Please design the front block of a laboratory gripper's housing. It carries the jaw guide and encloses the gears. Datum: underside z = 0, guide centre x = y = 0.

Below it:
- a sleeve, x -33 to 19.5, y ±33, with M2.5 screws at x -29 and 15.5, y ±29
- a motor plate with M2.5 studs at (-23.6, ±12.5) and (12.3, 11), and 3 mm dowels at (14, -6) and (-14, 22) that run up into the guide

Above it, at z = 16.5, lies the guide stack, 35 wide, with M2.5 screws at (±13.5, ±13.5). Under that, two racks 3.9 thick slide along y, their backs 7.7 either side of x = -2.5.

Gears 21 across turn at (-2.5, 0) and (-2.5, -20), z 4.4 to 7.4. Above them rise an 11 mm pinion and a 10 mm hub.

Tools must reach a set screw at z = 10 from +x, and trimmers below at (-25.7, 4.4) and (-25.7, -21).

Mass matters. Screws are undone for repairs. 100 a year.

The block holds many positions but little load, so it is milled from acetal, which is light and lets the racks slide in it. Threads cut in acetal would wear with repairs, so all eleven screw points get 3.5 mm holes, 6.5 deep, for heat-set brass inserts.

The rack lane is 15.5 wide and 4.0 deep. That leaves 0.05 behind each rack and 0.1 in height.

From below, two 22.4 mm pockets, 7.8 deep, clear the gears by 0.7 all round and run into each other where the gears mesh. Above them the bores narrow to 12 mm for the pinion and 11 mm for the hub, which leaves material under the racks.

The dowels pass through 3.02 mm holes, so the guide lines up with the motor plate and not with the plastic. A 2.5 mm hole at z = 10 admits the key, and two 3.2 mm holes in the roof admit the screwdriver.

The roof slopes 28 degrees and the +x side leans 6 degrees; both are cut on an angle plate.

The part in FreeCAD (millimetres):

```python
"""Flange. The nose of the housing: the guide's seat and the racks' lane in front, the sensor gears' room behind."""

import math

import FreeCAD as App
import Part
from FreeCAD import Vector

INSERT_HOLE = 3.5
INSERT_HOLE_DEPTH = 6.5
DOWEL_SLIP = 3.02
LEAD_IN = 0.3
PLAY = 0.1
BODY_X0, BODY_X1, HOUSING_W, BODY_H, BODY_R, FLOOR_T = -33, 19.5, 66, 29.2, 4, 4.8
BODY_SCREWS = [(x, sy * (HOUSING_W / 2 - BODY_R)) for x in (BODY_X0 + BODY_R, BODY_X1 - BODY_R) for sy in (-1, 1)]
FLANGE_X0, FLANGE_X1, FLANGE_H, FLANGE_R = -38, BODY_X1, 22, 1.5
ROOF_X, ROOF_ANGLE, LEAN_ANGLE = -25.5, 28, 6
TRIMMERS, TRIMMER_HOLE = [(-25.7, 4.4), (-25.7, -21)], 3.2  # in the roof: a driver reaches the trimmers while the hand is docked
KEY_HOLE = 2.5  # in the leaning side: a key reaches the pinion's set screw
SEAT_H = 16.5  # the guide's seat over the flange's underside
BACK_T = 6
BOSS_H = 13.5
DSUB_X = -23.6
DSUB_PITCH = 25
DSUB_SCREWS = [(DSUB_X, sy * DSUB_PITCH / 2) for sy in (-1, 1)]
GUIDE_W = 35
GUIDE_SCREWS = [(sx * 13.5, sy * 13.5) for sx in (-1, 1) for sy in (-1, 1)]
DOWELS = [(14, -6), (-14, 22)]
DRIVE_X = -2.5  # the racks' lane passes between the guide's screws
DRIVE_AT = (DRIVE_X, 0)
MODULE = 0.5
SENSOR_TEETH = 40
PINION_BORE_DEPTH = 10.6
PINION_SCREW_H = 5.6
RACK_T = 3.9
RACK_BACK = 7.7
RACK_PLAY = 0.05
LANE_W = 2 * (RACK_BACK + RACK_PLAY)
LANE_H = RACK_T + 2 * RACK_PLAY
MOTOR_SHAFT_L = 18
POT_AT = (DRIVE_X, -MODULE * SENSOR_TEETH)
GEAR_POCKET, HUB_WAY, PINION_WAY = (22.4, 7.8), 11, 12  # diameter and depth
PLATE_T = 3
STANDOFFS = [*DSUB_SCREWS, (12.3, 11)]  # their studs hold the motor plate
BACK_Z = BOSS_H
FLOOR_Z = BACK_Z + BACK_T
BODY_Z = FLOOR_Z + FLOOR_T
FLANGE_Z = BODY_Z + BODY_H
PLATE_Z = FLANGE_Z - PLATE_T
PINION_Z = PLATE_Z + MOTOR_SHAFT_L - PINION_BORE_DEPTH
KEY_HOLE_H = PINION_Z + PINION_SCREW_H - FLANGE_Z
UP, DOWN = Vector(0, 0, 1), Vector(0, 0, -1)


def through_hole(d, at):
    """A hole through the whole height."""
    return Part.makeCylinder(d / 2, FLANGE_H + 2, Vector(*at, -1))


def seat_hole(d, depth, start, direction):
    """A hole with a lead-in chamfer."""
    lead_in = Part.makeCone(d / 2 + LEAD_IN, d / 2, LEAD_IN, start, direction)
    return lead_in.fuse(Part.makeCylinder(d / 2, depth - LEAD_IN, start + direction * LEAD_IN, direction))


# side profile, with the roof, the leaning side, the seat and the lane
seat_x0 = -GUIDE_W / 2 - PLAY
seat_x1 = FLANGE_X1 - SEAT_H * math.tan(math.radians(LEAN_ANGLE))
lane_x0, lane_x1 = DRIVE_X - LANE_W / 2, DRIVE_X + LANE_W / 2
roof_z = FLANGE_H - (ROOF_X - FLANGE_X0) * math.tan(math.radians(ROOF_ANGLE))
profile = [
    (FLANGE_X0, 0),
    (FLANGE_X1, 0),
    (seat_x1, SEAT_H),
    (lane_x1 + LEAD_IN, SEAT_H),
    (lane_x1, SEAT_H - LEAD_IN),
    (lane_x1, SEAT_H - LANE_H),
    (lane_x0, SEAT_H - LANE_H),
    (lane_x0, SEAT_H - LEAD_IN),
    (lane_x0 - LEAD_IN, SEAT_H),
    (seat_x0, SEAT_H),
    (seat_x0, FLANGE_H),
    (ROOF_X, FLANGE_H),
    (FLANGE_X0, roof_z),
]
points = [Vector(x, -HOUSING_W / 2, z) for x, z in profile]
flange = Part.Face(Part.makePolygon(points + points[:1])).extrude(Vector(0, HOUSING_W, 0))
corners = [e for e in flange.Edges if e.BoundBox.XMax < FLANGE_X0 + 0.01 and e.BoundBox.ZLength > 1]
flange = flange.makeFillet(FLANGE_R, corners)

holes = [Part.makeCylinder(GEAR_POCKET[0] / 2, GEAR_POCKET[1], Vector(*at, 0)) for at in (DRIVE_AT, POT_AT)]
holes.append(through_hole(HUB_WAY, POT_AT))
holes.append(through_hole(PINION_WAY, DRIVE_AT))
holes += [through_hole(TRIMMER_HOLE, at) for at in TRIMMERS]
holes.append(Part.makeCylinder(KEY_HOLE / 2, FLANGE_X1 - DRIVE_X, Vector(DRIVE_X, 0, KEY_HOLE_H), Vector(1, 0, 0)))
holes += [seat_hole(INSERT_HOLE, INSERT_HOLE_DEPTH, Vector(x, y, 0), UP) for x, y in BODY_SCREWS + STANDOFFS]
holes += [seat_hole(INSERT_HOLE, INSERT_HOLE_DEPTH, Vector(x, y, SEAT_H), DOWN) for x, y in GUIDE_SCREWS]
holes += [seat_hole(DOWEL_SLIP, SEAT_H, Vector(x, y, 0), UP) for x, y in DOWELS]
for hole in holes:
    flange = flange.cut(hole)

result = flange.removeSplitter()
Part.show(result)
```
